The owner lifts a robot vacuum's dust bin out by this lid, then opens it to empty up to 0.2 kg of dirt. With the datum at the middle of the bin's back edge, level with its rim, the bin is 77.5 mm long and 156 mm wide, its two back corners cut off by 30 × 26 mm, with 2 mm walls. Its rim flange is notched on both sides, 13.6 mm wide, 40.5 mm from the back. Outside, the side walls lean in by 0.24 mm down to 22.6 mm below the rim, where they end in shoulders 7.8 mm deep that face down. A filter stands 9 to 18 mm from the back, 94 mm wide, its top 2 mm below the rim, and is sealed by 3 mm foam stuck under the lid. In the robot there are 2.05 mm free above the rim and 2 mm beside the bin. The dirt level should be visible. 200,000 a year.

Seeing the dirt and bending latches both point to clear PC. The lid is a 2 mm plate, all the height there is, with a 1.2 mm rib inside the rim to centre it; the rib is left out where the filter's foam lies.

With no room for a handle, two wells 18 mm square and 10 mm deep let thumb and finger pinch the bridge between them.

A latch hangs through each notch and hooks 0.8 mm under the shoulder. It is 1.85 mm thick, to fit the gap beside the bin. As the lid closes, the hook has to pass the rim, which stands 1.05 mm in its way. Over 22.6 mm of length, springing 1.05 mm strains it by 3 × 1.85 × 1.05 / (2 × 22.6²) = 0.57 %, harmless for thousands of openings if the latch's root is round. A sharp corner there, on the inner side that each opening stretches, would multiply that strain two or three times, and clear PC cracks from such corners. So the root and the window's upper corners have a 0.5 mm round, about a quarter of the latch's thickness, which keeps the peak to some 1.5 times, or 0.9 %. On a square rim the round would hold the lid about 0.3 mm high, and the hooks have only 0.05 mm of play under the shoulders. The bin's designer is therefore asked for a 0.6 mm chamfer on the rim's upper edge, along all three sides of each notch. The latch runs on to 8 mm below the shoulder as a finger tab.

Each hook is an undercut. A window above it lets a short slide in from the side to form it. The window is 6.2 mm wide and the hook 4.8 mm, so that the slide, whose upper corners are rounded too, still covers the whole hook.

CAD program (FreeCAD, mm):

```python
"""Bin lid. A finger behind each tab pulls its latch off the shoulder.

x runs forward and z up. The middle of the bin's back edge, level with its rim, lies at (-52, 0, 77.6).
"""

import math
import FreeCAD as App
import Part
from FreeCAD import Vector

WALL = 2
DRAFT = 0.6
CORNER_R = 1
SHUT_OFF = 3  # lean of a window's sides, so that the mould's slide draws out freely
BIN_X, BIN_Y, BIN_STEP, BIN_Z, BIN_CORNER = (-52, 25.5), 78, (-5, 55), (22, 77.6), (30, 26)
CATCH_X = -11.5
CATCH_W = 13
CATCH_T = 1.85
CATCH_HOOK = 0.8
CATCH_TAB_Z = 47
CATCH_ROOT = 0.5  # round between latch and plate, where each opening stretches the latch
FILTER_X = -43

ORIGIN, UP = Vector(0, 0, 0), Vector(0, 0, 1)


def rect(x0, x1, y0, y1):
    return [(x0, y0), (x1, y0), (x1, y1), (x0, y1)]


def both(shapes):
    """Shapes and their images on the other side of the robot."""
    return shapes + [shape.mirror(ORIGIN, Vector(0, 1, 0)) for shape in shapes]


def prism(points, z0, z1, draft):
    """A solid from z0 down to z1 whose sides lean in as they leave z0. The points run anticlockwise."""
    lean = (z0 - z1) * math.tan(math.radians(draft))
    inward = [Vector(a[1] - b[1], b[0] - a[0], 0).normalize() for a, b in zip(points, points[1:] + points[:1])]
    start = [Vector(u, v, z0) for u, v in points]
    end = [Vector(u, v, z1) + (m + n) * (lean / (1 + m.dot(n)))
           for (u, v), m, n in zip(points, inward[-1:] + inward[:-1], inward)]
    loops = [start, end] + [[start[i - 1], start[i], end[i], end[i - 1]] for i in range(len(points))]
    faces = [Part.Face(Part.makePolygon(loop + loop[:1])) for loop in loops]
    return Part.makeSolid(Part.makeShell(faces))


def edges_at(shape, z):
    return [e for e in shape.Edges if all(abs(v.Z - z) < 0.001 for v in e.Vertexes)]


def cup(at, w, corner, z0, z1, r):
    """A square body with round corners that narrows from z0 down to z1, where its edge is rounded by r."""
    lean = (z0 - z1) * math.tan(math.radians(DRAFT))
    a, c = w / 2, w / 2 - corner
    section = [Vector(-c, -a, z0), Vector(-c, a, z0), Vector(-c, a - lean, z1), Vector(-c, lean - a, z1)]
    bar = Part.Face(Part.makePolygon(section + section[:1])).extrude(Vector(2 * c, 0, 0))
    quarter = Part.makeCone(corner - lean, corner, z0 - z1, Vector(c, c, z1), UP, 90)
    corners = [quarter.rotated(ORIGIN, UP, angle) for angle in (0, 90, 180, 270)]
    body = bar.multiFuse([bar.rotated(ORIGIN, UP, 90)] + corners).removeSplitter().Solids[0]
    body = body.makeFillet(r, edges_at(body, z1))
    return body.translated(Vector(at[0], at[1], 0))


def rooted(body, z, r=CORNER_R):
    """What stands of a body below a plate's face at z, with its root rounded into that face."""
    plate = Part.makeBox(800, 800, 2, Vector(-400, -400, z))
    joined = plate.fuse(body).removeSplitter().Solids[0]
    root = [e for e in edges_at(joined, z) if e.Length < 400]
    return joined.makeFillet(r, root).cut(plate).Solids[0]


def bin_prism(grow, z0, z1):
    (x0, x1), (cx, cy), y = BIN_X, BIN_CORNER, BIN_Y + grow
    slope = math.atan2(cy, cx)
    half = [(x1 + grow, y), (x0 + cx - grow * math.tan(slope / 2), y), (x0 - grow, BIN_Y - cy + grow * math.tan(math.pi / 4 - slope / 2))]
    points = [Vector(u, v, z0) for u, v in half + [(u, -v) for u, v in half[::-1]]]
    body = Part.Face(Part.makePolygon(points + points[:1])).extrude(Vector(0, 0, z1 - z0))
    return body.makeFillet(4 + grow, [e for e in body.Edges if e.BoundBox.ZLength > 1])


def catch_leg():
    """Over each hook the latch is open, and a slide reaches in there from the side. The legs beside this window are drawn too deep, and trimmed later."""
    near, far = BIN_Y + 0.05, BIN_Y + 5
    spread = (far - near) * math.tan(math.radians(SHUT_OFF))
    leg = [(3.1, near), (CATCH_W / 2, near), (CATCH_W / 2, far), (3.1 + spread, far)]
    return [(CATCH_X + u, v) for u, v in leg]


z, y, catch, tip = BIN_Z[1], BIN_Y + 0.05, BIN_STEP[1] - 0.05, BIN_Y - 0.25 - CATCH_HOOK

plate = bin_prism(1.2, z, z + WALL)
ledge = Part.makeBox(CATCH_W + 2, CATCH_T, WALL, Vector(CATCH_X - CATCH_W / 2 - 1, y, z))  # reaches past the latch's ends, to carry its rounds
plate = plate.multiFuse(both([ledge])).removeSplitter()

rim = bin_prism(-WALL - 0.15, z, z - 2.8).cut(bin_prism(-WALL - 1.35, z, z - 2.8))
rim = rim.cut(Part.makeBox(FILTER_X + 60, 102, 10, Vector(-60, -51, z - 6)))

trim = prism(rect(-100, 100, -y - CATCH_T, y + CATCH_T), z, CATCH_TAB_Z, 0.52)
front = rooted(prism(catch_leg(), z, catch, 0.52), z, CATCH_ROOT).common(trim)
rear = front.mirror(Vector(CATCH_X, 0, 0), Vector(1, 0, 0))

latch = prism(rect(CATCH_X - CATCH_W / 2, CATCH_X + CATCH_W / 2, y, y + CATCH_T), z, CATCH_TAB_Z, 0.52)
latch = latch.common(Part.makeBox(400, 400, catch - CATCH_TAB_Z, Vector(-200, -200, CATCH_TAB_Z)))  # below the windows

x = CATCH_X - 2.4
hook = Part.Face(Part.makePolygon([
    Vector(x, y + 0.5, catch),
    Vector(x, tip, catch),
    Vector(x, tip + 0.05, catch - 0.6),
    Vector(x, y + 0.5, catch - 3.6),
    Vector(x, y + 0.5, catch),
])).extrude(Vector(4.8, 0, 0))  # within the flat of the window's top, so that the slide covers it

wells = [rooted(cup((CATCH_X, s * 14), 22, 6, z, z - 10, CORNER_R + WALL), z) for s in (1, -1)]  # finger wells

lid = plate.multiFuse([rim] + both([front, rear, latch, hook]) + wells).removeSplitter()
for s in (1, -1):
    lid = lid.cut(cup((CATCH_X, s * 14), 18, 4, z + WALL, z - 8, CORNER_R))

result = lid.removeSplitter()
Part.show(result)
```
